- Turns the fore-and-aft push of a rod into the sideways slide that sets a helicopter's tail rotor pitch.
- Datum: the upright pivot axis at mid-height; x forward, y left.
- Pivot: two 4 mm shoulder screws, 4.2 mm long, on a fixed post whose faces lie at z = ±14. The post is 8 mm wide in x and runs off toward +y.
- Slider: two 3 mm pins, 4.2 mm long, on faces at z = ±14. They move along the line x = 24, from y = −3.8 to 6.3, and must be pushed evenly, or the slider jams.
- Rod: a ball on an M2 screw below the crank, at x = 0, y = 29.
- Load: 160 N in the rod with the servo stalled.
- Play spoils the steering.
- 60 a year.

The slider must be pushed at two pins in line with its shaft, so the crank is a fork: two arms, 4 mm thick and 28.2 mm apart, joined by a web. The web lies 7.5 mm behind the pivot, where it clears the post through the whole swing.

The pins move in a straight line and the arms in an arc. At full travel the pin is √(24² + 6.3²) = 24.8 mm from the pivot. Each arm therefore has a short slot, 3.06 mm wide, that lets the pin lie between 23.9 and 25.0 mm.

Only the lower arm carries the rod's lever. With a stalled servo its root sees 160 × 20.4 / 31 = 105 MPa where the corner radius ends, well under the yield of 6061.

It is milled from one block, since a joint between the arms would add play. Both 4.04 mm pivot holes are reamed in one pass, so they line up. The fork is opened last, while the block is still stiff for the other cuts.

The model, in build123d:

```python
"""Bell crank. Two arms, joined by a web behind the pivot; the lower one carries the pushrod's lever."""

import math
from build123d import *

def symmetric(left):
    """An outline from its left half."""
    return [*left, *((p[0], -p[1], *p[2:]) for p in left[::-1])]


SLIDER_ARM = 14
CRANK_A, CRANK_B, CRANK_T, CRANK_GAP, CRANK_WEB = 24, 29, 4, SLIDER_ARM + 0.1, (-12.5, -7.5)


def outline(points, radius=0):
    """A polygon with rounded corners; a point's third value is its own radius."""
    points = [(Vector(p[0], p[1]), p[2] if len(p) > 2 else radius) for p in points]
    if sum(a.cross(b).Z for (a, _), (b, _) in zip(points, points[1:] + points[:1])) < 0:
        points.reverse()
    edges, ends = [], []
    for k, (corner, r) in enumerate(points):
        u, v = ((points[j % len(points)][0] - corner).normalized() for j in (k - 1, k + 1))
        half = math.radians(u.get_angle(v)) / 2
        ends.append([corner + w * (r / math.tan(half)) for w in (u, v)])
        if r:
            edges.append(Edge.make_three_point_arc(ends[-1][0], corner + (u + v).normalized() * (r / math.sin(half) - r), ends[-1][1]))
    edges += [Edge.make_line(a[1], b[0]) for a, b in zip(ends, ends[1:] + ends[:1]) if (a[1] - b[0]).length > 1e-6]
    face = Face(Wire(edges))
    return face if face.normal_at().Z > 0 else -face


def prism(plane, sketch, start, end, mode=Mode.ADD):
    """Extrudes a sketch from start to end along the plane's normal."""
    extrude(plane.offset(start) * sketch, amount=end - start, dir=plane.z_dir, mode=mode)


def holes(plane, spots, d, depth=None):
    """Holes that go in from the plane, against its normal; without a depth, right through."""
    start, length = (-depth, depth) if depth else (-1000, 2000)
    add([Solid.make_cylinder(d / 2, length, Plane(plane.from_local_coords((*spot, start)), plane.x_dir, plane.z_dir)) for spot in spots], mode=Mode.SUBTRACT)


back, top = CRANK_WEB[0], CRANK_GAP + CRANK_T
arm = symmetric([(back, 4.5, 1), (4, 4.5, 0), (CRANK_A + 5, 3.6, 3)])
with BuildPart() as crank:
    prism(Plane.XY, outline(arm), -top, top)
    prism(Plane.XY, outline([(-8, 4.4), (-3.5, 4.4, 4.2), (-3, CRANK_B + 3, 2.5), (3, CRANK_B + 3, 2.5), (3.5, 4.5, 4.2), (9, 4.3), (9, 0), (-8, 0)]), -top, -CRANK_GAP)
    prism(Plane.XZ, outline(symmetric([(CRANK_WEB[1], CRANK_GAP, 2.1), (2 * CRANK_A, CRANK_GAP)])), -10, 10, Mode.SUBTRACT)
    with BuildSketch():
        with Locations((CRANK_A + 0.45, 0)):
            SlotCenterToCenter(1.1, 3.06)
    extrude(amount=top, both=True, mode=Mode.SUBTRACT)
    holes(Plane.XY, [(0, 0)], 4.04)
    holes(Plane.XY, [(0, CRANK_B)], 2)

result = crank.part
```
